Four blue position lights on the front of a cleaning robot each have an LED strip, 72 × 12 × 2 mm, stuck to the floor of a seat 1 mm deep in a plastic panel, and each strip needs a cover that lets the light out and keeps splashes off. The seat's floor is a symmetrical trapezium 22 mm high, 81 mm wide along its short edge and 103 mm along the long one. Shoes and trolleys knock against the panel, so the cover should stand out no more than 6 mm; 6,000 are needed a year.

I make the cover a shallow cap, open at the back, in blue polycarbonate. The tint colours the light, and the material takes knocks that would crack acrylic. At 6,000 a year a small mould is justified, and the shape draws straight out of it.

The outline follows the seat with about 1 mm of gap all round, for adhesive: 20 mm high, and 80 and 100 mm wide along its edges, with corners rounded to 2 mm. The cap is 5 mm deep, so 4 mm stands out of the panel. Its sides lean in by 12°, which frees the part from the mould. They are too steep for a shoe to slide off: that would take friction below tan 12° = 0.21, and a rubber sole has about 0.5. A knock from the side therefore lands on the 4 mm step, and the adhesive has to hold it.

The front is 1.8 mm thick and the sides about 2 mm. The room inside is 3.2 mm deep, so the 2 mm LED strip has 1.2 mm of air above it.

The part in CadQuery (millimetres):

```python
"""Lens."""

import cadquery as cq

LENS = [(-40, -10), (40, -10), (50, 10), (-50, 10)]
LENS_WALL = 1.8

outline = cq.Sketch().polygon([*LENS, LENS[0]]).vertices().fillet(2)
lens = cq.Workplane("XY").placeSketch(outline).extrude(5, taper=12)

# the hollow starts 1 below the rim; its corners are sharp
hollow = (
    cq.Workplane("XY", origin=(0, 0, -1))
    .polyline(LENS)
    .close()
    .offset2D(-LENS_WALL)
    .extrude(5 - LENS_WALL + 1, taper=12)
)

result = lens.cut(hollow)
```
